- Links a hand pipette's ejector rod to the sleeve that pushes off the tip. 30,000 a year.
- Datum, in mm: barrel axis and handle's lower face, up positive, ejector at rest. It travels 6 down.
- Rod: 13.3 behind the axis, ending at +2.2. Its head is 2.5 across and 1.5 high, the neck above 1.6 across and 2 high.
- Handle mouth: 2.5 deep, 20.4 across, merged with a 14.8 circle centred 8.6 behind. More than 10.6 behind, that circle continues to +14.5.
- Barrel inside: 19 across above +3, 16.8 down to -4.8, 15.1 to -8, then 11.4.
- Sleeve: M16 x 1 thread from -14 to -10, screwed 2 each way; 13.9 across below. Two opposite sprung ridges at -18, 1.1 wide at radius 7.35, must click every 0.1 or finer.
- Loads: 25 N push; about 60 N tug when tips release.
- Removable by hand, ejector held down.
- Ethanol wipes, 121 °C steam.

The push arrives 13.3 mm off the axis and must leave through a ring round the barrel, so this is a threaded ring with a rear lug. It is moulded in PVDF, which stands the steam and ethanol and gives enough for a snap.

- **Lug:** 2.2 mm thick. 60 N x 3.25 mm = 195 N mm on a root 14 mm wide gives about 17 MPa. With 0.2 mm play in the handle's mouth, it stops the collar turning while the sleeve is set. Once 5.4 mm down, lug and cheeks are free to twist. Chamfers lead it back in.
- **Bayonet:** two cheeks hook over the rod's head. Their 1.3 mm throat snaps past the 1.6 mm neck. They bear on about 1.5 mm², so 60 N makes 40 MPa; this needs an endurance test.
- **Thread:** 8 mm long, for the 4 mm band and 2 mm each way.
- **Mouth:** 20 scallops, 0.4 mm deep, make each click 1 / 20 = 0.05 mm of height.

CAD program (build123d, mm):

```python
"""Ejector collar. z = 0 is its lower end, 20 mm below the brief's datum; +Y is behind.

Names that end in _z are heights above the orifice of the pipette's tip.
"""

from build123d import *

draft = 0.5
play = 0.1
foot = (Align.CENTER, Align.CENTER, Align.MIN)
handle_z = 176.5
adjust = 2
collar_z = 156.5
scallops = 20
sleeve_d, band_z, band_h, collar_r, mouth_r, lug_y, lug_r, lug_t = 16, 162.5, 4, 10.05, 7.15, 8.6, 7.2, 2.2
wire_d = 2.5
wire_y = 13.3
wire_z = handle_z + lug_t
rod_head_h = 1.5
neck_d = 1.6
cheek_w, cheek_t, hook_h, throat, slot_w, slot_h = 5, 1.1, 1.6, 1.3, wire_d + 2 * play, rod_head_h + play  # the collar's bayonet


def profile(points, base=0):
    """Half section through (radius, height) points; a third number rounds that corner."""
    with BuildSketch(Plane.XZ) as half:
        Polygon(*[(r, z - base) for r, z, *_ in points], align=None)
        for r, z, radius in (p for p in points if len(p) == 3):
            fillet(half.vertices().sort_by_distance((r, z - base))[0], radius)
    return half.sketch


def level(z, base=0):
    return Plane.XY.offset(z - base)


lug, top = handle_z - collar_z, wire_z - collar_z
low, high = band_z - adjust - collar_z, band_z + band_h + adjust - collar_z
with BuildPart() as bayonet:  # two cheeks hook over the rod's head and click on its neck; with the ejector held down, they twist off
    with BuildSketch(level(top - 0.9)):
        with Locations((0, wire_y - slot_w / 2 - cheek_t)):
            Rectangle(cheek_w, lug_r, align=(Align.CENTER, Align.MIN))
        with Locations((0, lug_y)):
            Circle(lug_r, mode=Mode.INTERSECT)
    extrude(amount=0.9 + slot_h + hook_h, taper=draft)
    chamfer(bayonet.faces().sort_by(Axis.Z)[-1].edges(), 0.5)
    with Locations((0, wire_y, top)):
        Box(cheek_w, slot_w, slot_h, align=foot, mode=Mode.SUBTRACT)
        Box(cheek_w, throat, slot_h + hook_h, align=foot, mode=Mode.SUBTRACT)
        Cylinder(neck_d / 2 + 0.05, slot_h + hook_h, align=foot, mode=Mode.SUBTRACT)
with BuildPart() as collar:
    with BuildSketch(Plane.XZ) as half:
        with BuildLine():
            side = Spline((8.3, 0), (9.3, 4.5), (9.85, 11.5), (collar_r, lug))
            Polyline(side @ 1, (10, top - 0.9), (9.5, top), (0, top), (0, 0), side @ 0)
        make_face()
        fillet(half.vertices().sort_by_distance(side @ 0)[0], 0.6)
    revolve()
    with Locations((0, lug_y)):  # chamfered like the rim, to find the handle's mouth
        add(revolve(profile([(0, lug), (lug_r, lug), (lug_r, top - 0.9), (lug_r - 0.5, top), (0, top)]), mode=Mode.PRIVATE))
    add(bayonet.part)
    # M16 x 1 for the sleeve, and scallops in which its ridges click
    revolve(profile([(0, 0), (mouth_r + 0.05, 0), (mouth_r, low), (sleeve_d / 2, low), (sleeve_d / 2, high), (8.7, high), (8.8, top), (0, top)]), mode=Mode.SUBTRACT)
    with PolarLocations(mouth_r - 0.5, scallops):
        Cone(0.95, 0.9, low, align=foot, mode=Mode.SUBTRACT)

result = collar.part
```
